This part closes the rear of an inline gearbox and carries its input end. Datum: the cover's joint face, which a clamped gasket holds 0.45 mm off the housing's, z towards the motor, x right and y up seen from there, input axis at 0,0.

- Housing joint: 190 wide, y −77 to 103. M8 threads at (0, 93), (±62, 93), (±86, 6), (±52, −66.5), (0, −66.5). 6 mm dowels, 13.5 proud of the gasket, at (−86, 55), (86, −13).
- Input bearings: 25x47x12 from z −14; 35x62x14 from z 17, held by a snap ring that a hook must reach. A 55x65x8 seal lies outside them.
- Lay shaft bearing: 12x37x12 from z −14 at (−4.4, 45.5), 1.5 kN radial, 0.7 kN thrust. It and the input bearings slide in by hand.
- A 75 mm wheel turns about that axis, its face at z −19.
- Motor flange: seat at z 46, 77 bore, six M6 screws on a 90 circle from 30°.
- Hot oil inside; 5,000 a year.

The cover has to hold three bearings in line with the housing and keep oil in. At 5,000 a year I die cast it in A380 and machine only joints, seats and holes.

A solid plate thick enough for the bearings would cast badly, so pockets outside and hollows inside leave about 3.5 mm under the pockets and 5.5 mm at the outer face, with ribs across the pockets.

The input seats step down from 65 to 62 to 47 mm, so all are bored from the motor side. The lay shaft's seat opens towards the gears. Bearing bores are 0.012 mm over size, so the bearings slide in. The input bearings' hub ends at z −17, 2 mm short of the wheel's face.

The dowel holes are 6.03 mm and 15 deep, enough for the 13.5 mm that stands proud. A 5 mm notch beside the snap ring lets the hook in. The motor flange centres on a 76.92 mm spigot, 3 mm high.

CAD program (build123d, mm):

```python
"""Input cover."""

from collections import namedtuple
from functools import cache
from math import acos, copysign, cos, degrees, hypot, radians, sin, tan
from build123d import *

Gear = namedtuple("Gear", "teeth module helix shift width")  # helix: + is right-handed
Wheel = namedtuple("Wheel", "gear bore hub_d hub_from hub_to key web", defaults=[0])  # the hub's ends count from the middle of the teeth
Key = namedtuple("Key", "width height length in_shaft in_hub")  # DIN 6885 A
Bearing = namedtuple("Bearing", "bore outside width cup", defaults=[0])  # cup: the width of a taper roller bearing's outer ring
Ring = namedtuple("Ring", "seat groove thick slot band taper", defaults=[0.25])  # DIN 471 on shafts, DIN 472 in bores
Screw = namedtuple("Screw", "d pitch length head_d head_h socket clear")


def polar(radius, angle):
    return radius * cos(radians(angle)), radius * sin(radians(angle))


def both_sides(half):
    """A closed outline from its right half."""
    return [*half, *((-x, y) for x, y in reversed(half))]


def pitch_radius(gear):
    return gear.teeth * gear.module / cos(radians(gear.helix)) / 2


B6005 = Bearing(25, 47, 12)
B6007 = Bearing(35, 62, 14)
B6301 = Bearing(12, 37, 12)
INPUT_SEAL = Bearing(55, 65, 8)
RING_62 = Ring(62, 63.2, 1.5, 1.6, 2.3, 0)  # narrow snap ring SB 62, which passes over the input shaft's bell
KEY_1 = Key(6, 6, 14, 3.5, 2.8)
KEY_2 = Key(8, 7, 22, 4, 3.3)
KEY_3 = Key(10, 8, 36, 5, 3.3)
COVER_SCREW = Screw(8, 1.25, 30, 13, 8, 6, 9)
MOTOR_FLANGE_SCREW = Screw(6, 1, 20, 10, 6, 5, 6.6)
DOWEL_D = 6
DOWEL_HOLE = 15
STOCK, DRAFT, POCKET_DRAFT, BLEND = 0.5, 1, 3, 0.8
H7 = 0.012
SLIP, EASY = 0.03, 0.08  # the motor's shaft and spigot (F7, H8) and the dowels in the cover; the spigots of both flanges
END_FLOAT = 0.3  # one bore of each pair of ball bearings is so much deeper, so that no tolerance pinches them
EDGE = 0.5
LEAD_IN = 1
MARK = 0.3  # depth of the ejector pins' marks
SHIFT = 0.3
PINION_1, WHEEL_1 = Gear(17, 1, 18, SHIFT, 14), Wheel(Gear(70, 1, -18, -SHIFT, 12), 18, 30, -9, 8, KEY_1)
PINION_2, WHEEL_2 = Gear(16, 1.25, -20, SHIFT, 26), Wheel(Gear(55, 1.25, 20, -SHIFT, 22), 24, 38, -14, 11, KEY_2)
PINION_3, WHEEL_3 = Gear(15, 1.75, 15, SHIFT, 45), Wheel(Gear(58, 1.75, -15, -SHIFT, 42), 36, 56, -21, 21, KEY_3, web=16)
STAGES = [(PINION_1, WHEEL_1.gear), (PINION_2, WHEEL_2.gear), (PINION_3, WHEEL_3.gear)]
CENTRES_1, CENTRES_2, CENTRES_3 = (pitch_radius(pinion) + pitch_radius(wheel) for pinion, wheel in STAGES)
THIRD_ANGLE = 50
SECOND_ANGLE = THIRD_ANGLE + degrees(acos((CENTRES_1**2 + CENTRES_3**2 - CENTRES_2**2) / (2 * CENTRES_1 * CENTRES_3)))
SECOND_AXIS = polar(CENTRES_1, SECOND_ANGLE)
COVER_AT = 196
B6301_AT = 182
B6005_AT, B6007_AT = 182, 213
B6005_FLOOR = B6005_AT - END_FLOAT
B6301_FLOOR = B6301_AT + B6301.width + END_FLOAT
RING_62_AT = B6007_AT + B6007.width
CASE_TOP, CASE_BOTTOM, CASE_HALF, TOP_HALF, CORNER_Y = 103, -77, 95, 67, 75
KNEE, ANKLE, SHOULDER_Y, LAND = (94, -19), (61.5, -62), -27, 5.5
DIAGONAL = (KNEE[0] - ANKLE[0]) / (KNEE[1] - ANKLE[1])
ROOF_Y, ROOF_HALF, SIDE_X, SIDE_Y, FLOOR_Y, FLOOR_HALF = 93, 62, 86, 6, -66.5, 52  # the screws stand on the housing's walls
COVER_SCREWS = [(0, ROOF_Y), *both_sides([(ROOF_HALF, ROOF_Y), (SIDE_X, SIDE_Y), (FLOOR_HALF, FLOOR_Y)]), (0, FLOOR_Y)]
DOWELS = [(-SIDE_X, 55), (SIDE_X, -13)]
BOSS_R = 7.5
WALL = 4.5
WELL_DRAFT = 0.8
COVER_BASE, COVER_FACE, POCKET_FLOOR, RIB_TOP = 13, 20, 11, 17
CROWN_BEVEL, STEP_Y, STEP_BEVEL, NOTCH_R = 6.5, -41.5, 4.5, 10
NOTCH_WAYS = [(90, 90), (25, 90), (0, 0), None, None, (180, 180), (90, 155), None]  # each screw's notch opens between two directions
TOP_POCKET, TOP_RIB = [(49, 55.5), (49, 89), (17.5, 89), (5, 76.5)], [(2, 50), (2, 81)]
SIDE_POCKET_X, SIDE_POCKET_Y = (52.5, 73), (-28, 55.5)
SIDE_RIBS = [(14, 4, RIB_TOP), (-19, 10, POCKET_FLOOR + 2)]  # y, width, top
COVER_MARKS = [*((x, y, POCKET_FLOOR, 6.5) for x, y in both_sides([(40, 83), (62.5, 48)])), (-29.5, 73, POCKET_FLOOR, 22),
               *((x, y, COVER_BASE, 8) for x, y in both_sides([(34, -65)]))]  # x, y, z, diameter
SPOT_D, SCREW_SEAT = 16, COVER_BASE - STOCK
HUB_PAD_D, HUB_PAD_TOP, FLANGE_SEAT, COVER_NOSE, COVER_SPIGOT, LOBE_D = 112, 21, 46, 49, 77, 13
CEILING, CROWN_CEILING, PAD_CEILING = 7.5, 14.5, 15.5
LOBE_CORE_R, LOBE_CORE_TOPS = (37.5, 44), (31, 26)  # the lobes are hollowed under their threads, and higher where they join the neck
MIDDLE_HOLLOW = [(73, -36.5), (88, -16.5), (88, -8), (77, -8), (77, -26.5), (71.5, -32), (48.5, -32), (48.5, 51.5)]
SIDE_HOLLOWS = [[(77, 20), (88, 20), (88.5, 72.5), (76.5, 84.5), (64, 78.5), (53, 81), (53, 59.5), (77, 59.5)], [(14, 92.5), (48, 92.5), (48, 97), (14, 97)]]
LIP_HOLE, LIP = 40, 3  # behind the inner input bearing
SEAL_FLOOR, BORE_STEP = 34.5, B6007_AT - COVER_AT
HOOK_D, HOOK_AT = 5, (0, 29.9, RING_62_AT - COVER_AT)  # a notch lets a hook behind the snap ring
MOTOR_RECESS = 4
MOTOR_FLANGE_LENGTH = 18
MOTOR_SCREWS = [polar(45, angle) for angle in range(30, 360, 60)]
MOTOR_SCREW_SEAT = MOTOR_FLANGE_LENGTH - MOTOR_RECESS - MOTOR_FLANGE_SCREW.head_h


def turned(points):
    """The solid of an (r, z) outline about z."""
    with BuildPart() as part:
        with BuildSketch(Plane.XZ):
            Polygon(*points, align=None)
        revolve(axis=Axis.Z)
    return part.part


def tube(bore, outside, z0, z1):
    return turned([(bore / 2, z0), (outside / 2, z0), (outside / 2, z1), (bore / 2, z1)])


def cone(d, z0, z1, angle=DRAFT):
    """A cast boss or core pin, d across at z0, that narrows toward z1."""
    return turned([(0, z0), (d / 2, z0), (d / 2 - abs(z1 - z0) * tan(radians(angle)), z1), (0, z1)])


def blind_hole(d, depth, core, drilled):
    """Down from z = 0: d wide to depth, then the drill's own size and its point."""
    step = [(d / 2, -depth), (core / 2, -depth)] if core < d else []
    return turned([(0, 1), (d / 2, 1), *step, (core / 2, -drilled), (0, -drilled - 0.3 * core)])


def thread_depths(screw, grip):
    """How deep a blind hole is tapped and drilled for a screw that first passes through grip."""
    tapped = round(screw.length - grip + 1.5 * screw.pitch + 0.5)
    return tapped, tapped + 2 * screw.pitch


def tapped_hole(screw, grip):
    tapped, drilled = thread_depths(screw, grip)
    return blind_hole(screw.d, tapped, round(screw.d - screw.pitch, 1), drilled)


def core_pin(screw, grip):
    """Cores the tapped hole, from the cast face down."""
    return cone(screw.d - screw.pitch - STOCK, STOCK, -thread_depths(screw, grip)[1])


def free_seat_d(bearing):
    """The bearings of the input and second shafts slide in by hand, so that no press loads their balls and the fitter feels the teeth mesh."""
    return bearing.outside + H7


def lead_in(part, mouth, way, size=LEAD_IN):
    """The chamfer of a seal's or a bearing's bore, which runs that way along z from its mouth."""
    return cone(part.outside + 2 * size, mouth, mouth + way * size, 45)


def seat_core(bearing, start, mouth, floor, angle=DRAFT):
    """The core of a bearing's seat. It comes in wider from start, and leaves a lead-in at the mouth."""
    way, wide, r = copysign(1, floor - mouth), bearing.outside / 2 + 0.8, (bearing.outside - STOCK) / 2
    throat = mouth + way * 1.5 * LEAD_IN
    return turned([(0, start), (wide, start), (wide, mouth), (r, throat), (r - abs(floor - throat) * tan(radians(angle)), floor), (0, floor)])


def ring_groove(ring, at):
    return tube(0, ring.groove, at, at + ring.slot)


def rounded(points, radius):
    with BuildSketch() as sketch:
        Polygon(*points, align=None)
        fillet(sketch.vertices(), radius)
    return sketch.sketch


def sunk(sketch, z0, z1, angle=POCKET_DRAFT, blend=BLEND):
    """The sketch at z0, drawn to z1, narrowing by its draft angle and rounded at that end."""
    with BuildPart() as part:
        with BuildSketch(Plane.XY.offset(z0)):
            add(sketch)
        extrude(amount=z1 - z0)
        draft(part.faces().filter_by(Plane.XY, reverse=True), Plane.XY.offset(z0), angle if z1 > z0 else -angle)
        if blend:
            fillet(part.edges().group_by(Axis.Z)[-(z1 > z0)], blend)
    return part.part


def rib(start, end, width):
    with BuildSketch() as sketch:
        SlotCenterPoint((Vector(start) + Vector(end)) / 2, end, width)
    return sketch.sketch


def lofted(sections):
    """Straight from each (z, outline) to the next."""
    with BuildPart() as part:
        for z, outline in sections:
            with BuildSketch(Plane.XY.offset(z)):
                Polygon(*outline, align=None)
        loft(ruled=True)
    return part.part


def case_outline(shoulders=False):
    knee = [(KNEE[0] - (KNEE[1] - SHOULDER_Y) * DIAGONAL, SHOULDER_Y), (KNEE[0], SHOULDER_Y)] if shoulders else [KNEE]
    return both_sides([(ANKLE[0] - 0.5, CASE_BOTTOM), ANKLE, *knee, (CASE_HALF, CORNER_Y), (TOP_HALF, CASE_TOP)])


def crown_outline(inset, step):
    side = KNEE[0] - inset
    return both_sides([(KNEE[0] - (KNEE[1] - step) * DIAGONAL - 0.8 * inset, step), (side, KNEE[1] + 0.25 * inset),
                       (CASE_HALF - inset, CORNER_Y - 0.4 * inset), (TOP_HALF - 0.4 * inset, CASE_TOP - inset)])


def notch(x, y, *ways):
    """The room round a screw's head, open to the rim between two directions."""
    with BuildSketch() as sketch:
        with BuildLine():
            ends = [Vector(x, y) + Vector(polar(NOTCH_R, way + turn)) for way, turn in zip(ways, (-90, 90))]
            ThreePointArc(ends[0], Vector(x, y) - Vector(polar(NOTCH_R, sum(ways) / 2)), ends[1])
            Polyline(ends[0], ends[0] + Vector(polar(25, ways[0])), ends[1] + Vector(polar(25, ways[1])), ends[1])
        make_face()
    return sketch.sketch


def cover_mouth():
    """The inner edge of the joint face."""
    with BuildSketch() as sketch:
        Polygon(*case_outline(), align=None)
        offset(amount=-LAND, kind=Kind.INTERSECTION)
        fillet(sketch.vertices(), 3)
    return sketch.sketch


def lobed(radius, lobe_d):
    """A neck with a lobe round each screw of the motor flange."""
    with BuildSketch() as sketch:
        Circle(radius)
        with Locations(*MOTOR_SCREWS):
            Circle(lobe_d / 2)
        fillet(sketch.vertices().filter_by(lambda v: abs(hypot(v.X, v.Y) - radius) < 0.01 and abs(v.Y) > 0.01), 1)
    return sketch.sketch


@cache
def cover_casting():
    inner_end, lay_end = B6005_AT - LIP - COVER_AT, B6301_AT - COVER_AT
    hubs = [cone(B6007.outside + 2 * WALL, PAD_CEILING, BORE_STEP - WALL, 1.5), cone(B6005.outside + 2 * WALL + 1, PAD_CEILING, inner_end),
            Pos(SECOND_AXIS) * (cone(B6301.outside + 2 * WALL, PAD_CEILING, lay_end) - cone(B6301.outside - 4, lay_end, PAD_CEILING))]
    with BuildPart() as part:
        add([sunk(rounded(case_outline(shoulders=True), 2.5), -STOCK, COVER_BASE, 1.5, 0), *hubs])
        add(lofted([(COVER_BASE, crown_outline(0.8, STEP_Y)), (COVER_FACE, crown_outline(CROWN_BEVEL, STEP_Y + STEP_BEVEL))]))
        for place, ways in zip(COVER_SCREWS, NOTCH_WAYS):
            if ways:
                add(sunk(notch(*place, *ways), COVER_FACE, COVER_BASE, 5), mode=Mode.SUBTRACT)
        add(sunk(rounded(both_sides(TOP_POCKET), 2), COVER_FACE, POCKET_FLOOR, 5), mode=Mode.SUBTRACT)
        for side in 1, -1:
            (x0, x1), (y0, y1) = (side * x for x in SIDE_POCKET_X), SIDE_POCKET_Y
            add(sunk(rounded([(x0, y0), (x1, y0), (x1, y1), (x0, y1)], 2), COVER_FACE, POCKET_FLOOR, 5), mode=Mode.SUBTRACT)
        fillet(part.faces().sort_by(Axis.Z)[-1].edges(), BLEND)
        add(sunk(rounded(both_sides(TOP_RIB), 1.5), POCKET_FLOOR, RIB_TOP))
        for y, width, top in SIDE_RIBS:
            add(sunk(rounded(both_sides([(SIDE_POCKET_X[1] + 2, y - width / 2), (SIDE_POCKET_X[1] + 2, y + width / 2)]), 1.5), POCKET_FLOOR, top))
        add([cone(HUB_PAD_D + 1, POCKET_FLOOR, HUB_PAD_TOP, POCKET_DRAFT), sunk(lobed(COVER_SPIGOT / 2 + STOCK, LOBE_D), HUB_PAD_TOP, FLANGE_SEAT + STOCK, 0.5, 0),
             cone(COVER_SPIGOT + STOCK, FLANGE_SEAT, COVER_NOSE + STOCK)])
        for x, y, z, d in COVER_MARKS:
            with Locations((x, y, z)):
                Cylinder(d / 2, 2 * MARK, mode=Mode.SUBTRACT)
        # the inside
        with BuildPart(mode=Mode.SUBTRACT):
            add([sunk(cover_mouth(), -STOCK, CEILING), cone(HUB_PAD_D - 2 * LAND, CEILING, PAD_CEILING, POCKET_DRAFT)])
            for hollow in both_sides(MIDDLE_HOLLOW), *SIDE_HOLLOWS, *([(-x, y) for x, y in hollow] for hollow in SIDE_HOLLOWS):
                add(sunk(rounded(hollow, 1.5), CEILING - 1, CROWN_CEILING))
            for places, d in (COVER_SCREWS, 2 * BOSS_R + 1), (DOWELS, 2 * DOWEL_D + 1):
                with Locations(*places):
                    add(cone(d, CROWN_CEILING, -STOCK, 2), mode=Mode.SUBTRACT)
            add(hubs, mode=Mode.SUBTRACT)
        with Locations(SECOND_AXIS):
            add(seat_core(B6301, inner_end - 1, lay_end, lay_end + B6301.width - STOCK), mode=Mode.SUBTRACT)
        add([cone(INPUT_SEAL.outside - STOCK, COVER_NOSE + STOCK, SEAL_FLOOR + STOCK), cone(B6007.outside - STOCK, SEAL_FLOOR + 1, BORE_STEP + STOCK),
             cone(B6005.outside - STOCK, BORE_STEP + 1, inner_end + LIP + STOCK, WELL_DRAFT), cone(LIP_HOLE + 1, inner_end + LIP + 1, inner_end, POCKET_DRAFT)], mode=Mode.SUBTRACT)
        with Locations(*COVER_SCREWS):
            add([cone(COVER_SCREW.clear - STOCK, COVER_BASE, -STOCK, 1.5), cone(SPOT_D, COVER_BASE, SCREW_SEAT, 10)], mode=Mode.SUBTRACT)
        with Locations(*DOWELS):
            add(cone(DOWEL_D - 1, -STOCK, COVER_BASE), mode=Mode.SUBTRACT)
        with Locations(*[(x, y, FLANGE_SEAT) for x, y in MOTOR_SCREWS]):
            add(core_pin(MOTOR_FLANGE_SCREW, MOTOR_SCREW_SEAT), mode=Mode.SUBTRACT)
        with PolarLocations(LOBE_CORE_R[0], len(MOTOR_SCREWS), 30):
            add([cone(WALL, PAD_CEILING, LOBE_CORE_TOPS[0], 2),
                 sunk(rib((0, 0), (LOBE_CORE_R[1] - LOBE_CORE_R[0], 0), WALL + 1), BORE_STEP - WALL, LOBE_CORE_TOPS[1], 2, 0)], mode=Mode.SUBTRACT)
    return part.part


with BuildPart() as part:
    add(cover_casting())
    split(bisect_by=Plane.XY.offset(COVER_NOSE), keep=Keep.BOTTOM)
    add([tube(B6007.outside + 12, 300, -1, 0) - Pos(SECOND_AXIS) * tube(0, B6301.outside + 13, -1, 0),
         tube(COVER_SPIGOT - EASY, HUB_PAD_D, FLANGE_SEAT, COVER_NOSE), tube(0, INPUT_SEAL.outside, SEAL_FLOOR, COVER_NOSE), lead_in(INPUT_SEAL, COVER_NOSE, -1),
         tube(0, free_seat_d(B6007), BORE_STEP, COVER_NOSE), lead_in(B6007, SEAL_FLOOR, -1, EDGE), ring_groove(RING_62, RING_62_AT - COVER_AT),
         tube(0, free_seat_d(B6005), B6005_FLOOR - COVER_AT, COVER_NOSE), lead_in(B6005, BORE_STEP, -1, EDGE)], mode=Mode.SUBTRACT)
    with Locations(HOOK_AT):
        add(tube(0, HOOK_D, 0, INPUT_SEAL.width), mode=Mode.SUBTRACT)
    with Locations(SECOND_AXIS):
        add(tube(0, free_seat_d(B6301), B6301_AT - COVER_AT, B6301_FLOOR - COVER_AT), mode=Mode.SUBTRACT)
    with Locations(*COVER_SCREWS):
        Hole(COVER_SCREW.clear / 2)
    with Locations(*[Location((x, y, 0), (180, 0, 0)) for x, y in DOWELS]):
        add(blind_hole(DOWEL_D + SLIP, 0, DOWEL_D + SLIP, DOWEL_HOLE), mode=Mode.SUBTRACT)
    with Locations(*[(x, y, FLANGE_SEAT) for x, y in MOTOR_SCREWS]):
        add(tapped_hole(MOTOR_FLANGE_SCREW, MOTOR_SCREW_SEAT), mode=Mode.SUBTRACT)

result = part.part
```
